Inside a robot joint, twisting supply wires arch over a spinning encoder disc, 51 mm in diameter, and must be kept off it. Positions are from the joint's axis. A 15 mm axle turns through the centre. Four M3 standoffs, 5.5 mm across flats, carry the part at 49 mm radius, at 45°, 135°, 225° and 315°, 14 mm above a circuit board. It also carries a 13 × 13 mm sensor on its underside, held by two M2 screws at x = ±4, y = 19 mm. The disc's read head, 24 mm wide, begins at x = −21.6 mm; its two screws at x = −34.1, y = ±9 mm must stay reachable from above. Tall plugs stand beyond x = 26.2 mm, within y = ±26 mm, and are pulled upward. Loads are only the wires' weight. 12,000 a year.

A flat sheet does both jobs, and at 12,000 a year it is stamped in one piece from 1.5 mm 5052-H32 aluminium.

The outline is a 77.3 mm square, which puts about 4 mm of metal outside each standoff's centre. The front is cut back to x = 24.5 mm between the two front arms, so the plugs lift out with 1.7 mm to spare; only 1 mm of the disc's edge shows there. At the rear a 28 mm wide notch, starting at the read head's nose, leaves its screws open to a driver. It bares a little of the disc's edge beside the head.

The axle passes a 17 mm hole, 1 mm clear all round. Standoff holes are 3.4 mm and the sensor's holes 2.4 mm. A U-shaped slot frees a small tongue at each rear corner.

The round 17 mm hole is the only opening beside the axle, because a wider one defeats the guard. A 16 mm window on the read head's side, reaching 18 mm from the axis, would widen the gap there from 1 mm to 10.5 mm, over the spinning disc and its hub, and a slack supply wire could drop in and be chafed bare.

The model, in FreeCAD:

```python
"""Large cover plate."""

import math
import FreeCAD as App
import Part
from FreeCAD import Vector

CLEAR = {2: 2.4, 3: 3.4}
COVER_T = 1.5
HEAD = (16, 24, 10)
HEAD_LAP = 3.9
READER_SCREW_X = 9.5
READER_SCREW_Y = 4

post_r, post_angles = 49, (45, 135, 225, 315)
axle_d = 15
disc_d, magnet_d, head_angle, reader_angle = 51, 26, 180, 90
power_size, motor_size = (6, 17, 13), (7, 16, 13)
power_at, motor_at = (32.5, 17), (34, -18)
head_r = disc_d / 2 - HEAD_LAP
reader_r = magnet_d / 2 - 3.5

ORIGIN, Z = Vector(0, 0, 0), Vector(0, 0, 1)


def polar(r, angle, z=0.0):
    return Vector(r * math.cos(math.radians(angle)), r * math.sin(math.radians(angle)), z)


def rounded_block(x, length, width, radius):
    """A block with round upright edges, centred at x on the x axis."""
    block = Part.makeBox(length, width, COVER_T, Vector(x - length / 2, -width / 2, 0))
    upright = [e for e in block.Edges if e.BoundBox.XLength < 0.01 and e.BoundBox.YLength < 0.01]
    return block.makeFillet(radius, upright)


def slot_block(x, length, width):
    """A block with full round ends, centred at x on the x axis."""
    r = width / 2
    x1, x2 = x - length / 2 + r, x + length / 2 - r
    edges = [
        Part.LineSegment(Vector(x1, -r, 0), Vector(x2, -r, 0)).toShape(),
        Part.Arc(Vector(x2, -r, 0), Vector(x2 + r, 0, 0), Vector(x2, r, 0)).toShape(),
        Part.LineSegment(Vector(x2, r, 0), Vector(x1, r, 0)).toShape(),
        Part.Arc(Vector(x1, r, 0), Vector(x1 - r, 0, 0), Vector(x1, -r, 0)).toShape(),
    ]
    return Part.Face(Part.Wire(edges)).extrude(Vector(0, 0, COVER_T))


def reader_screws():
    return [
        Part.makeCylinder(CLEAR[2] / 2, COVER_T, Vector(reader_r + READER_SCREW_X, side * READER_SCREW_Y, 0))
        .rotated(ORIGIN, Z, reader_angle)
        for side in (1, -1)
    ]


front = min(power_at[0] - power_size[0], motor_at[0] - motor_size[0] / 2) - 2
post_y = abs(polar(post_r, post_angles[0]).y)

plate = rounded_block(0, 2 * post_y + 8, 2 * post_y + 8, 4)
cuts = [rounded_block(head_r + 15, 30, HEAD[1] + 4, 4).rotated(ORIGIN, Z, head_angle)]
u_slot = rounded_block(post_r - 12, 12, 7, 1).cut(slot_block(post_r - 16, 16.8, 3.8))
for a in post_angles[1:3]:  # a U-slot frees a tongue at each rear corner
    cuts.append(u_slot.rotated(ORIGIN, Z, a))
cuts.append(rounded_block(front + 15, 30, 2 * post_y - 8, 4))
cuts.append(Part.makeCylinder(axle_d / 2 + 1, COVER_T))
for a in post_angles:
    cuts.append(Part.makeCylinder(CLEAR[3] / 2, COVER_T, polar(post_r, a)))
cuts.extend(reader_screws())

for tool in cuts:
    plate = plate.cut(tool)

result = plate
Part.show(result)
```
